- Moves two contact bridges up and down together in a limit switch; snap springs throw it 1.6 mm.
- Datum: its own middle. It slides in a chamber 21.4 mm wide, 12.9 mm high and 4.7 mm deep, and stops on ledges at the four corners.
- A slider's post, 2.6 mm wide, moves through its middle.
- Two snap springs, 3.3 mm outside, 0.5 mm wire, push outward with 8.3 N each. Their outer ends rock on the carrier 8.2 mm left and right, 0.5 mm up.
- Bridges above and below: 0.61 mm thick with a 2.3 mm square hole, inner face 8.6 mm out at rest. They must give way inward and rock. Behind each is a spring, 3.6 mm outside and 3 mm long.
- Two rockers lift it 9.4 mm left and right, just below mid-height, in a layer up to 3 mm in front of it.
- A stuck bridge pulls with 10 N.
- 250 V; 100,000 a year.

The post has to pass through the middle, so the carrier is a frame, 21 x 11.2 x 4.4 mm with 1.2 mm bars. PBT-GF30 V0 insulates and keeps its size in damp air, which a sliding fit needs.

Inside each upright bar is a knife edge on which a snap spring's end coil can rock, with a 2.1 mm pip to keep the coil in place. Even if the bar were only supported at its ends, 8.3 N at mid-length would bend it to 17 MPa. A stuck bridge pulling 10 N on the long bar gives about 44 MPa.

The bridges float on 2 mm square studs, which leave 0.15 mm all round so that they can rock but not turn. The studs are moulded plain. After spring and bridge are on, the ends are staked into 3.2 mm heads, so no extra fastener is needed.

Pegs at both sides reach 2.9 mm forward over the rockers.

The part in FreeCAD (millimetres):

```python
"""Carrier."""

import math

import FreeCAD as App
import Part
from FreeCAD import Vector

FINE_DRAFT = 0.5
PLAY = 0.15
BODY_D = 24
BACK = BODY_D / 2
FLOOR = BACK - 2.5
LID_T = 1.3
CASE_BACK = FLOOR - LID_T
CARRIER_W, CARRIER_H, CARRIER_D, CARRIER_BAR = 21, 11.2, 4.4, 1.2
CARRIER_Y = CASE_BACK - PLAY - CARRIER_D / 2
STUD = 2
STUD_HEAD = 3.2
STUD_HEAD_H = 0.6
BRIDGE_T = 0.61
BRIDGE_Z = 8.6
GAP, FOLLOW = 1.3, 0.3  # contact gap; the carrier runs on after the contacts meet, against the contact spring
THROW = GAP + FOLLOW
EDGE_H, SEAT_RISE = 1.1, 0.5  # knife edges; those of the carrier stand above its middle
FORCED, LUG = 1.55, 1.8
ROCKER_Y = 0.6
ROCKER_Z = -1.2
ROCKER_TIP = 2.2
PEG_Z = ROCKER_Z + (ROCKER_TIP - FORCED) / 2
SNAP_SPRING = dict(wire=0.5, outer=3.3)


def centred_box(x, y, z, middle=0):
    return Part.makeBox(x, y, z, Vector(-x / 2, -y / 2, middle - z / 2))


def rounded_block(width, height, radius):
    block = centred_box(width, CARRIER_D, height)
    corners = [e for e in block.Edges if e.BoundBox.YLength > CARRIER_D / 2]
    return block.makeFillet(radius, corners)


def knife_edge():  # a snap spring's end coil rocks on the edge, round the pip
    pip = SNAP_SPRING["outer"] - 2 * SNAP_SPRING["wire"] - 0.2
    y = -CARRIER_D / 2
    triangle = Part.makePolygon(
        [Vector(0, y, -EDGE_H), Vector(EDGE_H, y, 0), Vector(0, y, EDGE_H), Vector(0, y, -EDGE_H)]
    )
    edge = Part.Face(triangle).extrude(Vector(0, CARRIER_D, 0))
    shank = EDGE_H + 0.1
    tip = pip / 2 - 0.5 * math.tan(math.radians(25))
    profile = Part.makePolygon(
        [
            Vector(0, 0, 0),
            Vector(shank + 0.5, 0, 0),
            Vector(shank + 0.5, tip, 0),
            Vector(shank, pip / 2, 0),
            Vector(0, pip / 2, 0),
            Vector(0, 0, 0),
        ]
    )
    return edge.fuse(Part.Face(profile).revolve(Vector(0, 0, 0), Vector(1, 0, 0), 360))


def peg_outline(radius, z):  # the corner centres stay put while the draft shrinks the radius
    c = LUG / 2 - 0.3
    arcs = [
        Part.makeCircle(radius, Vector(x, y, z), Vector(0, 0, 1), start, start + 90)
        for x, y, start in ((c, c, 0), (-c, c, 90), (-c, -c, 180), (c, -c, 270))
    ]
    edges = []
    for arc, following in zip(arcs, arcs[1:] + arcs[:1]):
        edges += [arc, Part.makeLine(arc.Vertexes[-1].Point, following.Vertexes[0].Point)]
    return Part.Wire(edges)


studs = 2 * (BRIDGE_Z + BRIDGE_T)

carrier = rounded_block(CARRIER_W, CARRIER_H, 0.2).fuse(centred_box(STUD, STUD, studs))
for z in (-(studs + STUD_HEAD_H) / 2, (studs + STUD_HEAD_H) / 2):
    carrier = carrier.fuse(centred_box(STUD_HEAD, STUD_HEAD, STUD_HEAD_H, z))

window = rounded_block(CARRIER_W - 2 * CARRIER_BAR, CARRIER_H - 2 * CARRIER_BAR, 0.5)
carrier = carrier.cut(window).removeSplitter()

seat = knife_edge().translated(Vector(CARRIER_BAR - CARRIER_W / 2, 0, SEAT_RISE))
carrier = carrier.fuse(seat).fuse(seat.rotated(Vector(0, 0, 0), Vector(0, 0, 1), 180)).removeSplitter()

# Pegs over the rockers
length = CARRIER_Y - ROCKER_Y - PLAY
end_radius = 0.3 - length * math.tan(math.radians(FINE_DRAFT))
peg = Part.makeLoft([peg_outline(0.3, 0), peg_outline(end_radius, length)], True, True)
peg = peg.rotated(Vector(0, 0, 0), Vector(1, 0, 0), 90)
for x in ((CARRIER_W - LUG) / 2, -(CARRIER_W - LUG) / 2):
    carrier = carrier.fuse(peg.translated(Vector(x, 0, PEG_Z + (THROW + LUG) / 2)))

result = carrier.removeSplitter()
Part.show(result)
```
